This part closes one end of the pivot pin of a folding hand fan and keeps the stack clamped with about 50 N, rising to 90 N in damp weather, with no later adjustment. It bears on the outer face of a hardened steel washer, 4 mm across with a 1.7 mm bore; from that face a plain 1.6 mm brass pin stands out on the axis, and its end can still be worked at assembly with an end force of up to 300 N. Fingers, sleeves and the ribbon brush over the spot, so nothing may snag, and pin and part together may stand no more than 2 mm above the washer. We need 20,000 a year, proof against damp hands.

The pin's own end can make the joint, if it needs little spreading. I give the cap a 1.7 mm bore and a 90 degree countersink, 2.2 mm across where it leaves the dome. The tail then only grows from 1.6 to 2.2 mm, which I estimate at 250 N by spinning, and it finishes flush with the dome, so the tail leaves no edge to catch.

The dome, which the tail completes, is 3.6 mm across and 1.1 mm high, inside the washer's 4 mm. Under it a neck of the same 3.6 mm, 0.4 mm high, does the bearing: 7.9 mm² round the bore, so 90 N gives 11 MPa. The whole stands 1.5 mm above the washer. Its side runs straight down to the washer, because a neck of only 2.6 mm would let the dome's sharp rim overhang by 0.5 mm all round, 0.4 mm clear of the washer, and a sleeve's thread or the ribbon could catch under it.

Brass matches the pin and doesn't rust. A solid of revolution this small suits cold heading from wire, followed by piercing.

CAD program (FreeCAD, mm):

```python
"""Cap."""

import FreeCAD as App
import Part
from FreeCAD import Vector

CAP_DOME, CAP_NECK = (3.6, 1.1), (3.6, 0.4)  # diameter and height; equally wide, so that no rim overhangs to catch a thread
CAP_BORE, PEEN_D = 1.7, 2.2  # the tail is nipped to suit each stack, and spun into the cap's countersink with about 250 N


def button(dome, neck):
    """A domed head on a neck of the same width, which bears on z = 0."""
    (dome_d, dome_h), (neck_d, neck_h) = dome, neck
    top, sphere = neck_h + dome_h, (dome_d**2 / 4 + dome_h**2) / (2 * dome_h)
    blank = Part.makeCylinder(neck_d / 2, 2 * top)
    return blank.common(Part.makeSphere(sphere, Vector(0, 0, top - sphere)))


def cap_hole(bore):
    """The bore of the cap, with a 90 degree countersink that is PEEN_D across where it leaves the dome."""
    (dome_d, dome_h), (_, neck_h) = CAP_DOME, CAP_NECK
    top, sphere = neck_h + dome_h, (dome_d**2 / 4 + dome_h**2) / (2 * dome_h)
    apex = top - sphere + (sphere**2 - PEEN_D**2 / 4) ** 0.5 - PEEN_D / 2
    countersink = Part.makeCone(0, top, top, Vector(0, 0, apex))
    return Part.makeCylinder(bore / 2, top).fuse(countersink)


result = button(CAP_DOME, CAP_NECK).cut(cap_hole(CAP_BORE)).removeSplitter()
Part.show(result)
```
